This is the rear case half of a toy's spring motor. Datum: the arbor's axis on the outer back face; X across, Y up, depth forward.

- Turning shafts: arbor 5.7 mm at (0, 0); transfer shaft 2.5 mm at (0, -24).
- Fixed pins, 1.5 × 14 mm, ending 13.8 mm deep: middle gear (14.10, -18.87), governor (15.32, -32.82).
- Gears lie 1.6 to 12.3 mm deep. Largest radius: 20.6 mm, on the arbor. The main gear's rear hub is 11 mm across. The middle gear starts 7 mm deep.
- The governor's arms swing out to brake on a 9.8 mm radius, 3 to 5.7 mm deep.
- A 1.4 mm plate, then a cover, close it 12.5 mm deep. The plate's holes carry the fixed pins' front ends. Tapping screws: 2.2 × 9.5 mm, 6.7 mm of it in this part. Screw holes: 2.5 mm at (24.5, 19), (-20, 19), (-20, -35.5), (24.8, -6). The cover's locating holes: 2.1 mm, a round one at (-21.2, -17) and a slot that runs toward it at (25.7, 7).
- The toy's body has 3 mm pegs at (-18, -26), (22, -14).
- Behind the case the winding knob turns on the arbor's axis, 20.5 mm in radius and 0.2 mm off. At the fixed pins the body leaves 2 mm of room.
- Tooth load: 28 N at worst. Damp rooms. 50,000 a year.

Gear centres decide whether this motor runs, so every rear bearing is formed in one piece by pins in the same half of the mould. Acetal makes a good plain bearing and hardly swells with damp.

The case is a tray with 1.4 mm walls. Arbor and transfer shaft run in plain holes with 0.15 mm of play. The two fixed pins are pressed into blind seats of 1.48 mm. These need more depth than the floor has, so small bosses stand out behind. A post carries the middle gear at its height. A round wall of 9.8 mm radius is the governor's drum, so the brake needs no extra part.

A low ring round the main gear's hub keeps that gear in place until the arbor goes in. Shallow grooves in the floor let the gears' gate marks run clear.

Four screw bosses and two 2 mm dowels take the cover. One body peg enters a round hole and the other a slot, so small errors in their distance do not jam.

The model, in build123d:

```python
"""Motor back. Z points forward along the arbor's axis; Z = 0 lies 19.7 mm in front of the outer back face."""

from functools import cache
from math import acos, atan2, cos, degrees, dist, hypot, radians, sin, tan
from build123d import *

DRAFT = 1
FINE_DRAFT = 0.6
RIB = 1.2
CORNER_R = 0.6
CEMENT = 0.1
LEAD_IN = 0.3
END_PLAY = 0.2
JOURNAL_PLAY = 0.15
SLOT_SHARE = 0.008  # the second of two locating pins may stand off each way by this share of their distance
PILOT_HOLE = 2.1
SMALL_PILOT = 1.75
SMALL_BOSS_D = 4.6
PEG_D, DOWEL_D, DOWEL_TIGHT, GEAR_PIN_D, GEAR_PIN_L = 3, 2, 0.02, 1.5, 14
CASE = [(28.5, 23, 5), (-24, 23, 5), (-24, -39.5, 5), (5, -39.5, 6), (10, -44, 6), (27, -44, 11.6), (28.5, -24, 10)]
CASE_WALL, CASE_BACK_Z, PARTITION_Z = 1.4, -19.7, (-7.2, -5.8)
CASE_SCREWS = [(24.5, 19), (-20, 19), (-20, -35.5), (24.8, -6)]
CASE_PINS = [(-18, -26), (22, -14)]
CASE_DOWELS = [(-21.2, -17), (25.7, 7)]
MAIN_MESH = (0.8, 50, 10)
FIRST_MESH = (0.4, 66, 9)
SECOND_MESH = (0.4, 60, 10)
MIDDLE_ANGLE = 20
GOVERNOR_ANGLE = -85
MAIN_Z = (-17.4, -12.9)
MAIN_HUB_D = 11
MIDDLE_PINION_Z = -12.7
GEAR_HUB_D = 4.4
TRANSFER_D = 2.5
GATE_R, RELIEF_W, RELIEF_DEPTH = {"main": 11, "transfer": 2.75, "middle": 4.4, "governor": 4.15, "pawl": 4.3}, 1.6, 0.4  # circles on which the gates lie, and the grooves that face them
DRUM_R = 9.8
ARBOR_D = 5.7


def lean(depth, taper=DRAFT):
    """How far a drafted wall moves over its depth."""
    return abs(depth) * tan(radians(taper))


def polar(radius, angle, about=(0, 0)):
    return about[0] + radius * cos(radians(angle)), about[1] + radius * sin(radians(angle))


def bearing(point, about=(0, 0)):
    return degrees(atan2(point[1] - about[1], point[0] - about[0]))


def centres(mesh):
    return mesh[0] * (mesh[1] + mesh[2]) / 2


TRANSFER = (0, -centres(MAIN_MESH))
MIDDLE = polar(centres(FIRST_MESH), MIDDLE_ANGLE, TRANSFER)
GOVERNOR = polar(centres(SECOND_MESH), GOVERNOR_ANGLE, MIDDLE)
CASE_FLOOR_Z = CASE_BACK_Z + CASE_WALL
GEAR_PIN_Z = PARTITION_Z[1] - GEAR_PIN_L - 0.1


def disc(d, *spots):
    with BuildSketch() as sketch:
        with Locations(*(spots or [(0, 0)])):
            Circle(d / 2)
    return sketch.sketch


def outline(*corners, r=0, inset=0):
    """A polygon; a corner's third number is its radius."""
    with BuildSketch() as sketch:
        Polygon(*[corner[:2] for corner in corners], align=None)
        for x, y, *own in corners:
            if radius := own[0] if own else r:
                fillet(sketch.vertices().sort_by_distance((x, y, 0))[0], radius)
        if inset:
            offset(amount=-inset, kind=Kind.INTERSECTION)
    return sketch.sketch


def slab(x0, x1, y0, y1, r=0):
    return outline((x0, y0), (x1, y0), (x1, y1), (x0, y1), r=r)


def band(a, radius_a, b, radius_b):
    """Two circles and the tangents between them."""
    way = bearing(b, a)
    spread = degrees(acos((radius_a - radius_b) / hypot(b[0] - a[0], b[1] - a[1])))
    with BuildSketch() as sketch:
        with BuildLine():
            big = ThreePointArc(*[polar(radius_a, way + turn, a) for turn in (spread, 180, -spread)])
            small = ThreePointArc(*[polar(radius_b, way + turn, b) for turn in (-spread, 0, spread)])
            Line(big @ 1, small @ 0)
            Line(small @ 1, big @ 0)
        make_face()
    return sketch.sketch


def oblong(d, spot, toward):
    """The slot for the second of two locating pins: close across, and long toward the first."""
    play, way = SLOT_SHARE * dist(spot, toward), bearing(toward, spot)
    return band(polar(play, way, spot), d / 2, polar(-play, way, spot), d / 2)


def pad(sketch, start, end, taper=DRAFT, on=Plane.XY, mode=Mode.ADD):
    """Extrudes a sketch from one level to another; it narrows by the taper on the way."""
    for face in sketch.faces():
        with BuildPart(mode=Mode.PRIVATE) as feature:
            extrude(face, amount=end - start, dir=(0, 0, 1))
            if taper:
                draft(feature.faces().filter_by(Axis.Z, reverse=True), Plane.XY, taper if end > start else -taper)
        add(on.offset(start).location * feature.part, mode=mode)


def pocket(sketch, start, end, taper=DRAFT, on=Plane.XY):
    pad(sketch, start, end, taper, on, Mode.SUBTRACT)


def post(d, spots, tip, root, on=Plane.XY, mode=Mode.ADD):
    """Round posts, d across at their tips and wider toward their roots."""
    pad(disc(d + 2 * lean(root - tip, FINE_DRAFT), *spots), root, tip, FINE_DRAFT, on, mode)


def lead_in(d, spots, mouth, way, on=Plane.XY):
    """A chamfer at the mouth of each hole; way is the sign of the hole's direction."""
    pocket(disc(d + 2 * LEAD_IN, *spots), mouth, mouth + way * 2 * LEAD_IN, 45, on)


def socket(d, spots, mouth, floor, taper=0, on=Plane.XY):
    """Holes with a lead-in, d across at their mouths."""
    pocket(disc(d, *spots), mouth, floor, taper, on)
    lead_in(d, spots, mouth, 1 if floor > mouth else -1, on)


def pin_holes(d, spots, mouth, end):
    """A round hole for the first of two locating pins and a slot for the second, both with a lead-in."""
    first, second = spots
    socket(d, [first], mouth, end)
    pocket(oblong(d, second, first), mouth, end, 0)
    pocket(oblong(d + 2 * LEAD_IN, second, first), mouth, mouth + (2 if end > mouth else -2) * LEAD_IN, 45)


def gate_relief(piece, spot, face, way):
    """A groove in which the marks of a turning piece's gates run clear; it leaves the face on which that piece's hub bears."""
    outer = 2 * GATE_R[piece] + RELIEF_W
    inner = max(outer - 2 * RELIEF_W, GEAR_HUB_D)
    pocket(disc(outer, spot) - disc(inner, spot), face, face + way * RELIEF_DEPTH, 15)


def pilot_hole(spots, mouth, floor, d=PILOT_HOLE, on=Plane.XY):
    """For tapping screws: d across half way down the thread."""
    socket(d + CEMENT, spots, mouth, floor, FINE_DRAFT, on)


def sharp_edges(part, inside=False):
    """The edges at which two faces of a part meet in an outside corner, or in an inside one."""
    sides = {}
    for face in part.faces():
        for edge in face.edges():
            sides.setdefault(edge, []).append(face.normal_at(edge @ 0.5))
    kinks = [(edge, normals[0] - normals[-1]) for edge, normals in sides.items() if normals[0].get_angle(normals[-1]) > 10]
    return ShapeList(edge for edge, across in kinks if part.is_inside(edge @ 0.5 + across.normalized() * 0.02) == inside)


def round_room(room, mouth, radius=CORNER_R, pull=Axis.Z):
    """Rounds the edges of a room, which become its piece's inside corners; those at the level of its mouth stay."""
    fillet([edge for edge in sharp_edges(room.part) if abs(edge.center().dot(pull.direction) - mouth) > radius], radius)


@cache
def make_motor_back():
    top, post_z = PARTITION_Z[0], MIDDLE_PINION_Z - END_PLAY
    with BuildPart() as case:
        pad(outline(*CASE), top, CASE_BACK_Z)
        fillet(case.edges().group_by(Axis.Z)[0], CORNER_R + CASE_WALL)
        with BuildPart(mode=Mode.SUBTRACT) as room:
            pad(outline(*CASE, inset=CASE_WALL), top, CASE_FLOOR_Z)
            post(SMALL_BOSS_D + 1.2, CASE_SCREWS, top, CASE_FLOOR_Z, mode=Mode.SUBTRACT)
            post(DOWEL_D + 1.6, CASE_DOWELS, top, CASE_FLOOR_Z, mode=Mode.SUBTRACT)
            round_room(room, top)
        # The middle gear's post, the governor's drum, and a ring that keeps the main gear in place until the arbor goes in
        pad(band(MIDDLE, GEAR_HUB_D / 2, polar(GEAR_HUB_D, GOVERNOR_ANGLE, MIDDLE), GEAR_HUB_D / 2), CASE_FLOOR_Z, post_z, FINE_DRAFT)
        post(2 * (DRUM_R + RIB), [GOVERNOR], post_z, CASE_FLOOR_Z)
        pad(slab(GOVERNOR[0], CASE[5][0], GOVERNOR[1], GOVERNOR[1] + 6), CASE_FLOOR_Z, post_z, FINE_DRAFT)
        with BuildPart(mode=Mode.SUBTRACT) as drum:
            post(2 * DRUM_R, [GOVERNOR], CASE_FLOOR_Z, post_z)
            round_room(drum, post_z)
        pad(disc(MAIN_HUB_D + 3.4) - disc(MAIN_HUB_D + 0.8), CASE_FLOOR_Z, MAIN_Z[0] - LEAD_IN, 15)
        pilot_hole(CASE_SCREWS, top, CASE_FLOOR_Z, SMALL_PILOT)
        for d, spot in ((ARBOR_D, (0, 0)), (TRANSFER_D, TRANSFER)):
            socket(d + JOURNAL_PLAY, [spot], CASE_FLOOR_Z, CASE_BACK_Z)
        # The gear pins are pressed down to the floors of blind seats
        pad(disc(GEAR_PIN_D + 2, MIDDLE, GOVERNOR), CASE_BACK_Z, GEAR_PIN_Z - 1, 5)
        for spot, mouth in ((MIDDLE, post_z), (GOVERNOR, CASE_FLOOR_Z)):
            socket(GEAR_PIN_D - DOWEL_TIGHT, [spot], mouth, GEAR_PIN_Z)
        for gear, spot in (("main", (0, 0)), ("transfer", TRANSFER), ("governor", GOVERNOR)):
            gate_relief(gear, spot, CASE_FLOOR_Z, -1)
        pin_holes(PEG_D + CEMENT, CASE_PINS, CASE_BACK_Z, CASE_FLOOR_Z)
        # Two dowels locate the motor's front
        pad(disc(DOWEL_D, *CASE_DOWELS), top, PARTITION_Z[1] + CASE_WALL, 0)
        chamfer(case.edges().group_by(Axis.Z)[-1], LEAD_IN)
    return case.part


result = make_motor_back()
```
